- Double-acting piston for an air gripper: 12.5 mm of stroke at 2 to 8 bar.
- It runs in a 75 mm hard-anodised bore. From the bore's floor to the upper stop, a 30 mm boss, there is 20.8 mm. The floor meets the wall in a 1.2 mm radius.
- A 19.94 mm steel stem is bolted to its top with an M8 countersunk screw from below. The stem's end lies 6.8 mm above the piston's underside, and a 2 mm pin stands 1.5 mm out of it, 8 mm from the axis and 60° from both of the switches' directions. A 9 × 1.5 mm O-ring in the stem's end seals on the piston, round the screw.
- Pull on the stem: 3,283 N at 8 bar.
- Air enters below through a 2.5 mm hole in the wall, level with the floor and 159° anticlockwise from the pin, seen from above.
- Switches outside the bore must sense it at four places, 18° each side of two directions 120° apart.
- Needed: 400 a year.

The room less the stroke leaves 8.3 mm of height, and guide, seal and bolt head must all fit in it. The piston is turned from 7075-T6 and anodised.

Its rim is 74.6 mm, 0.2 mm clear of the bore, so aluminium never rubs on aluminium. A split acetal band in the lower groove does the guiding, and an X-ring in the upper one seals.

The underside is relieved by 0.5 mm inside 62 mm diameter. The piston therefore lands on a ring beside the cylinder's wall and not on the middle of the floor. Three 6 mm notches let air through that ring when the piston is down, and a bevel at the rim clears the floor's radius.

The stem sits in a recess 1.5 mm deep. At full pull the M8 screw sees 3,283 / 36.6 = 90 MPa. Four pockets in the top hold 6 × 3 mm magnets for the switches, and a small blind hole takes the stem's pin.

The part in FreeCAD (millimetres):

```python
"""Piston."""

import FreeCAD as App
import Part
from FreeCAD import Vector
from math import atan, cos, degrees, radians, sin

JAW_ANGLES = (90, 210, 330)
PORT_ANGLE = 270
SWITCH_ANGLES = (30, 150)
BORE_D = 75
STEM_D = 20
ANODISE = 0.025  # hard anodising grows by half its thickness, and so takes this much of a bore or a slot
BAND_PLAY = 0.06 + ANODISE  # guide band in the bore
FLOOR_R = 1.2  # where the floor meets the bore
SWITCH_OFFSET = 14
SWITCH_SLOT_R = (39.5, 43)  # from the axis to the floor and the roof of a switch's slot
PORT_X = 15  # the lower air hole lies toward (-PORT_X, RISER_Y)
RISER_Y = -39.5
PISTON_SEAL = (69.57, 1.78, 1.55, 2)  # AS568-039: bore, cord, depth, width
PISTON_D = BORE_D - 0.4
PISTON_H = 8.3
PISTON_RELIEF = (62, 0.5)  # leaves a stop ring that lands beside the cylinder's wall
PISTON_NOTCH_W = 6  # three of them let the air through that ring
PISTON_FOOT = (FLOOR_R, 0.8)  # a bevel that clears the floor's radius: radial and axial
PISTON_CHAMFER = 0.2
BAND_T = 1.5
BAND_H = 2.5
BAND_Z = 1.3
BAND_GROOVE_W = BAND_H + 0.1
BAND_ROOT_D = BORE_D - BAND_PLAY - 2 * BAND_T
PISTON_SEAL_Z = 6.2
STEM_SEAT_DEPTH, STEM_SEAT_LEAD = 1.5, 0.3
PISTON_BOLT_HEAD = 17.92
PISTON_BOLT_HOLE = 8.4
PISTON_BOLT_SINK = 0.2
MAGNET_R = 31
MAGNET_ANGLES = tuple(a + s * degrees(atan(SWITCH_OFFSET / SWITCH_SLOT_R[1])) for a in SWITCH_ANGLES for s in (-1, 1))
MAGNET_SEAT = (6.1, 3.3, 6.5)  # drill, depth, mouth
CLOCK_PIN_R = 8
CLOCK_CLEAR = (2.1, 1.8)  # drill, depth
STEM_SEAT_Z = PISTON_H - STEM_SEAT_DEPTH


def polar(r, angle, z):
    """The point r out along a direction, at height z."""
    a = radians(angle)
    return Vector(r * cos(a), r * sin(a), z)


def turned(profile):
    """A solid of revolution about z, from (radius, z) corners."""
    points = [Vector(x, 0, z) for x, z in profile]
    section = Part.Face(Part.makePolygon(points + points[:1]))
    solid = section.revolve(Vector(0, 0, 0), Vector(0, 0, 1), 360)
    if solid.Volume < 0:
        solid.reverse()
    return solid


def groove(land_r, root_r, z, width):
    """The room of a ring groove centred at height z."""
    return turned([(land_r, z - width / 2), (root_r, z - width / 2), (root_r, z + width / 2), (land_r, z + width / 2)])


CROSS_ANGLE = PORT_ANGLE - degrees(atan(PORT_X / -RISER_Y))
PISTON_NOTCH_ANGLES = tuple(CROSS_ANGLE - 120 * k for k in range(3))

# Stands on its stop ring; the guide band lies in the lower groove and the seal in the upper
r, (relief_d, relief_h), (foot_w, foot_h), c = PISTON_D / 2, PISTON_RELIEF, PISTON_FOOT, PISTON_CHAMFER
sink_r, seat_r, hole_r = PISTON_BOLT_HEAD / 2 + PISTON_BOLT_SINK, STEM_D / 2, PISTON_BOLT_HOLE / 2
piston = turned([(sink_r, relief_h), (relief_d / 2 - relief_h, relief_h), (relief_d / 2, 0), (r - foot_w, 0), (r, foot_h), (r, PISTON_H - c),
                 (r - c, PISTON_H), (seat_r + STEM_SEAT_LEAD, PISTON_H), (seat_r, PISTON_H - STEM_SEAT_LEAD), (seat_r, STEM_SEAT_Z),
                 (hole_r, STEM_SEAT_Z), (hole_r, relief_h + sink_r - hole_r)])

seal_depth, seal_width = PISTON_SEAL[2:]
piston = piston.cut(groove(BORE_D / 2, BAND_ROOT_D / 2, BAND_Z + BAND_H / 2, BAND_GROOVE_W))
piston = piston.cut(groove(BORE_D / 2, BORE_D / 2 - seal_depth, PISTON_SEAL_Z, seal_width))

notch_l = BORE_D - relief_d
notch = Part.makeBox(notch_l, PISTON_NOTCH_W, relief_h, Vector(relief_d / 2 - notch_l / 2, -PISTON_NOTCH_W / 2, 0))
for angle in PISTON_NOTCH_ANGLES:
    piston = piston.cut(notch.rotated(Vector(0, 0, 0), Vector(0, 0, 1), angle))

drill, depth, mouth = MAGNET_SEAT
magnet_seat = turned([(0, 0), (mouth / 2, 0), (drill / 2, (drill - mouth) / 2), (drill / 2, -depth), (0, -depth)])
for angle in MAGNET_ANGLES:
    piston = piston.cut(magnet_seat.translated(polar(MAGNET_R, angle, PISTON_H)))

drill, depth = CLOCK_CLEAR
piston = piston.cut(Part.makeCylinder(drill / 2, depth, polar(CLOCK_PIN_R, JAW_ANGLES[0], STEM_SEAT_Z - depth)))

result = piston.removeSplitter()
Part.show(result)
```
